- Button that frees a 4 mm tube from a push-in air socket when pressed by a finger.
- Datum: the socket's mouth; depths measured inward.
- Tube: 4.0 mm, passes through the part.
- Guide: brass, 5.8 mm bore from 0.6 outside the mouth to 1.0 deep, then 6.5 mm bore to 4.0. Its 8.8 mm flange is the button's stop.
- Grip teeth: six, of thin spring steel, sloping inward at 55° from radius 2.7 at 4.3 deep to radius 1.85 at 5.5 deep when free. The tube is free once they open beyond 4.0 mm.
- Travel: 0.8, of which the first part should not touch the teeth. About 2 N of finger force.
- The part must go in by a straight push of the hand and stay captive.
- 200,000 a year.

The end that meets the teeth is a closed ring, so it pushes all six evenly. It is 5.0 mm across and ends 4.24 deep, which leaves 0.35 mm of idle travel. The remaining 0.45 mm should open the teeth to about 4.35 mm.

Acetal slides well on brass and springs back, and moulding forms button, sleeve and snaps in one piece. The bore is 4.2 mm and the wall 0.7 mm.

Two windows, 3.2 mm wide, each leave a tongue 1.6 mm wide standing on the nose. Its barb measures 6.4 mm over the crests and catches behind the guide's 5.8 mm bore. To pass, each tongue bends in by 0.3 mm. As a simple beam that strains it by 1.5 × 0.7 × 0.3 / 2.0² = 8%, which is high even for a single assembly and has to be tested.

The button is 8.8 mm across and 1.3 mm thick, with a rounded edge for the finger. It starts 1.4 outside the mouth and meets the guide's flange after 0.8 mm.

The part in build123d (millimetres):

```python
"""Release sleeve. Z points out of the socket, from its mouth at z = 0, so depths are negative."""

from math import cos, radians, sin, tan
from build123d import *

EDGE = 0.3  # lead-in of the bore
TUBE_D = 4
TUBE_PLAY = 0.2
GRIP_DEPTH = 4.2
BUTTON_D, BUTTON_THICK, BUTTON_ROUND, BUTTON_TRAVEL, GUIDE_FLANGE = 8.8, 1.3, 0.4, 0.8, 0.6
BUTTON_AT = GUIDE_FLANGE + BUTTON_TRAVEL
BUTTON_FACE = BUTTON_AT + BUTTON_THICK
GUIDE_BORE = 5.8
GUIDE_CATCH = 1
GRIP_THICK = 0.1
TOOTH_ROOT = 3.1
TOOTH_BEND = 0.4
TOOTH_ANGLE = 55
TOOTH_KNEE = TOOTH_ROOT - (TOOTH_BEND + GRIP_THICK) * sin(radians(TOOTH_ANGLE))  # radius at which a tooth's face runs straight
SLEEVE_D, SLEEVE_NOSE_D, SLEEVE_NOSE, SLEEVE_TAPER, SLEEVE_IDLE = 5.6, 5, 1, 1, 0.35
SLEEVE_LENGTH = (GRIP_DEPTH + TOOTH_BEND - (TOOTH_BEND + GRIP_THICK) * cos(radians(TOOTH_ANGLE))
                 + (TOOTH_KNEE - SLEEVE_NOSE_D / 2) * tan(radians(TOOTH_ANGLE)) - SLEEVE_IDLE)
WINDOW_WIDTH = 3.2  # two windows under the button
TONGUE_WIDTH, BARB, BARB_LAND, BARB_RAMP = 1.6, 0.3, 0.25, 1  # a barbed tongue stands in each


def half_section(*points):
    """The section of a round piece about Z, from (diameter, z) points."""
    with BuildSketch(Plane.XZ) as section:
        with BuildLine():
            Polyline(*[(d / 2, z) for d, z in points], close=True)
        make_face()
    return section.sketch


def sleeve_bore():
    bore = TUBE_D + TUBE_PLAY
    return half_section((0, BUTTON_FACE), (bore + 2 * EDGE, BUTTON_FACE), (bore, BUTTON_FACE - EDGE), (bore, -SLEEVE_LENGTH), (0, -SLEEVE_LENGTH))


barb, root, crest = GUIDE_BORE + 2 * BARB, SLEEVE_NOSE - SLEEVE_LENGTH, -GUIDE_CATCH - BARB_LAND
upright = (Align.CENTER, Align.MIN)
with BuildPart(mode=Mode.PRIVATE) as barbs:
    revolve(half_section((0, -GUIDE_CATCH), (barb, -GUIDE_CATCH), (barb, crest), (SLEEVE_D, crest - BARB_RAMP), (0, crest - BARB_RAMP)), Axis.Z)
    Box(TONGUE_WIDTH, BUTTON_D, 2 * SLEEVE_LENGTH, mode=Mode.INTERSECT)
with BuildPart() as sleeve:
    revolve(half_section(
        (0, BUTTON_FACE), (BUTTON_D, BUTTON_FACE), (BUTTON_D, BUTTON_AT), (SLEEVE_D, BUTTON_AT), (SLEEVE_D, SLEEVE_TAPER - SLEEVE_LENGTH),
        (SLEEVE_NOSE_D, -SLEEVE_LENGTH), (0, -SLEEVE_LENGTH)), Axis.Z)
    fillet(sleeve.edges().filter_by(GeomType.CIRCLE).sort_by(Axis.Z)[-1], BUTTON_ROUND)
    # The windows leave two tongues standing on the nose.
    with BuildSketch(Plane.XZ):
        with Locations((0, root)):
            Rectangle(WINDOW_WIDTH, BUTTON_AT - root, align=upright)
            Rectangle(TONGUE_WIDTH, -GUIDE_CATCH - root, align=upright, mode=Mode.SUBTRACT)
    extrude(amount=BUTTON_D, both=True, mode=Mode.SUBTRACT)
    add(barbs.part)
    revolve(sleeve_bore(), Axis.Z, mode=Mode.SUBTRACT)

result = sleeve.part
```
